- Joins the pan servo and tilt servo of a small remote searchlight, and turns with the pan.
- Datum: the pan axis (z); x to the rear, y to the right.
- Below is a round base with its top at z 14. M3 inserts: (−14.75, ±5), (34.75, ±5), (−10, 22), (22, 22).
- The pan servo hangs shaft down. Its 40 × 20 case is centred at (10, 0), and its flange seats at z 16 over the first four inserts.
- The tilt axis runs along y at x 26, z 37. That servo's 40 × 20 case is centred at x 16, z 37. Its flange seats at y 47, with M3 holes at x −8.75 and 40.75, z 32 and 42.
- Lamp arms swing at y 16 to 18 and 66 to 68, from 30° forward to 60° back, within 50 of the tilt axis.
- Load: 2 N m servo stall; 0.3 kg lamp.
- Outdoors. 30 a year.

Two servos at right angles need two square faces, and one folded sheet gives both. At 2 N m stall the tilt servo's screws, 49.5 mm apart, pull with only about 40 N, so 2 mm 5052-H32 is ample.

The base plate lies on the round base. Its top is then at z 16, where the pan servo's flange seats. A 41 × 21 mm window lets the case through with 0.5 mm all round, and six 3.4 mm holes meet the inserts.

The right edge is folded up so that its outer face lies at y 47, under the tilt servo's flange. It has the same window and four screw holes. This wall stands between the two arms' planes, so both swing free.

The front edge is folded up as a third face, to z 47, in front of the servos. It is perforated with one 12 mm hole, two of 7 mm and six of 2.5 mm. The part is tumbled and powder coated.

The part in CadQuery (millimetres):

```python
"""Cradle. Carries both servos behind a perforated face."""

import cadquery as cq

SIDES = (-1, 1)
SKIN = 2
SERVO = (40, 20, 37)
SERVO_FLANGE = (54.5, 27, 3)
SERVO_HOLES = (49.5, 10)
SERVO_OFFSET = 10
CRADLE_Z = 14
CRADLE_FACE = -22
CRADLE_H = 33
TILT_X = 26
TILT_Y = 20
TILT_Z = 37
CLEAR = {3: 3.4, 4: 4.5, 5: 5.5, 6: 6.6, 8: 9, 10: 11}  # clearance holes

SERVO_SCREWS = [(SERVO_OFFSET + a * SERVO_HOLES[0] / 2, b * SERVO_HOLES[1] / 2) for a in SIDES for b in SIDES]
BASE_SCREWS = [(-10, 22), (22, 22)]
BASE_INSERTS = [*SERVO_SCREWS, *BASE_SCREWS]

front, rear, near, far = CRADLE_FACE, TILT_X + 20, -15, TILT_Y + SERVO_FLANGE[1] - 2 * SKIN
bend_top = CRADLE_Z + 2 * SKIN
window = cq.Sketch().rect(SERVO[0] + 1, SERVO[1] + 1).vertices().fillet(1)

base = (
    cq.Workplane("XY", origin=(0, 0, CRADLE_Z))
    .moveTo(front, near)
    .rect(rear - front, far - near, centered=False)
    .pushPoints(BASE_INSERTS)
    .circle(CLEAR[3] / 2)
    .extrude(SKIN)
    .cut(cq.Workplane("XY", origin=(SERVO_OFFSET, 0, CRADLE_Z)).placeSketch(window).extrude(SKIN))
)

# bends of inner radius SKIN, up from the base
face_length = far - 3 - near
face_bend = (
    cq.Workplane("YZ", origin=(front, near, CRADLE_Z))
    .rect(face_length, SKIN, centered=False)
    .revolve(90, (0, 2 * SKIN), (1, 2 * SKIN))
)
side_length = rear - front - 5
side_bend = (
    cq.Workplane("XZ", origin=(front + 5, far, CRADLE_Z))
    .rect(side_length, SKIN, centered=False)
    .revolve(90, (0, 2 * SKIN), (1, 2 * SKIN))
)

height = CRADLE_H - 2 * SKIN
face = (
    cq.Workplane("YZ", origin=(front - 2 * SKIN, near, bend_top))
    .polyline([(0, 0), (face_length, 0), (face_length, 2), (76, 2), (76, height), (0, height)])
    .close()
    .pushPoints([(59, 15)])
    .circle(12 / 2)
    .pushPoints([(39, 15), (24, 15)])
    .circle(7 / 2)
    .pushPoints([(x, 15 + side * 8) for x in (24, 31.5, 39) for side in SIDES])
    .circle(2.5 / 2)
    .extrude(SKIN)
)

side_y = far + 2 * SKIN
side = (
    cq.Workplane("XZ", origin=(0, side_y, 0))
    .moveTo(front + 5, bend_top)
    .rect(side_length, TILT_Z + SERVO[1] / 2 + 3 - bend_top, centered=False)
    .pushPoints([(TILT_X - x, TILT_Z + y) for x, y in SERVO_SCREWS])
    .circle(CLEAR[3] / 2)
    .extrude(SKIN)
    .cut(cq.Workplane("XZ", origin=(TILT_X - SERVO_OFFSET, side_y, TILT_Z)).placeSketch(window).extrude(SKIN))
)

result = base.union(face_bend).union(face).union(side_bend).union(side)
```
